A lifting slider carries a tilting post between two cheeks. Design the cheek; we need 200 a year, and the same one should serve left and right.

The datum is the post's pivot axis. The slider is an upright steel plate, 12 mm thick. Its front face is 100.5 mm ahead of the axis, and it reaches from 128 mm below the axis to 2 mm above. The cheek joins the plate's side edge. At the pivot it holds a 20 mm trunnion with a 44 mm flange and three M4 screws on a 33 mm circle, one of them straight behind the axis. A switch cam takes two M4 screws, 78 mm ahead of the axis and 74 and 98 mm below it.

The trunnion pushes with 1.4 kN rearward and 1.2 kN down. At the top of travel a fixed plate hangs 22 mm above the axis and ends 36.5 mm ahead of it. Past its end, the next parts lie 29 mm above the axis and 27 mm behind it. Outward, there is 18 mm from the cheek's inner face to the next plate, but only 10.75 mm to the switch rollers, which pass along the cheek's front edge.

The pivot stands well behind the slider, so the cheek is a bracket: deep at the weld, and tapering to a rounded nose at the trunnion. I cut it by laser from 10 mm S355, which welds well and gives the trunnion a seat half its diameter long.

The front edge uses the slider's full 130 mm height for the weld. The lower edge slopes up to the pivot. The top edge stays level with the slider near the fixed plate, and rises mostly behind it, so that the steel can reach 24 mm from the axis all round.

A 44 mm window takes out weight. At that section the load gives only about 15 MPa, so stiffness and seat length settle the thickness. At 10 mm the cheek passes the switch rollers with 0.75 mm to spare, so it can't be thicker.

Welding would pull two finished bores out of line. Both cheeks are therefore reamed together afterwards, with a 0.5 mm lead-in at each end of the bore. Zinc plating follows.

CAD program (CadQuery, mm):

```python
"""Cheek. In side view: x runs rearward and y up, with the pivot's axis at x 282, y 570; reamed in line with its twin after welding."""

import cadquery as cq
from math import cos, radians, sin

TUBE_D = 34
CROSS_Y = (130, 374)
PLATE_T = 8
SEAT_DEPTH = 1
MAST_BACK = CROSS_Y[0] + TUBE_D / 2
SEAT_Y = MAST_BACK + PLATE_T - SEAT_DEPTH
LEAD_IN = 0.5
BLOCK_H = 28
BLOCK_SEAT_DEPTH = 0.5
SLIDER_Y = SEAT_Y + BLOCK_H - BLOCK_SEAT_DEPTH
SLIDER_Z = (442, 572)
POST_Y = 282
SIDE_T = 10
PIVOT_Z = 570
PIVOT_D = 20
CHEEK_R = 24
CHEEK_WINDOW = (228, 535, 44)
PIN_PCD = 33
PIN_SCREWS = [(PIN_PCD / 2 * cos(radians(a)), PIN_PCD / 2 * sin(radians(a))) for a in (0, 120, 240)]
DOG_SCREWS = [(204, 472), (204, 496)]


def rounded(corners, thickness):
    """A flat plate through (x, y) or (x, y, radius) corners."""
    plate = cq.Workplane("XY").polyline([c[:2] for c in corners]).close().extrude(thickness)
    for c in corners:
        if len(c) > 2:
            corner = cq.selectors.NearestToPointSelector((*c[:2], thickness / 2))
            plate = plate.edges("|Z").edges(corner).fillet(c[2])
    return plate


CHEEK_SCREWS = [(POST_Y + y, PIVOT_Z + z) for y, z in PIN_SCREWS]

y, top = POST_Y + CHEEK_R, PIVOT_Z + CHEEK_R
cheek = rounded(
    [
        (SLIDER_Y, SLIDER_Z[0]),
        (215, SLIDER_Z[0], 15),
        (y, PIVOT_Z - 18, CHEEK_R),
        (y, top, CHEEK_R),
        (266, top, CHEEK_R),
        (240, SLIDER_Z[1], 20),
        (SLIDER_Y, SLIDER_Z[1]),
    ],
    SIDE_T,
)

# A reamed bore with a lead-in at both ends
cheek = (
    cheek.faces(">Z").workplane(origin=(0, 0, 0))
    .pushPoints([(POST_Y, PIVOT_Z)]).hole(PIVOT_D)
    .edges("%CIRCLE").edges(cq.selectors.RadiusNthSelector(0)).chamfer(LEAD_IN)
)

cheek = (
    cheek.faces(">Z").workplane(origin=(0, 0, 0))
    .pushPoints([CHEEK_WINDOW[:2]]).hole(CHEEK_WINDOW[2])
    .faces(">Z").workplane(origin=(0, 0, 0))
    .pushPoints(CHEEK_SCREWS + DOG_SCREWS).hole(4)
)

result = cheek
```
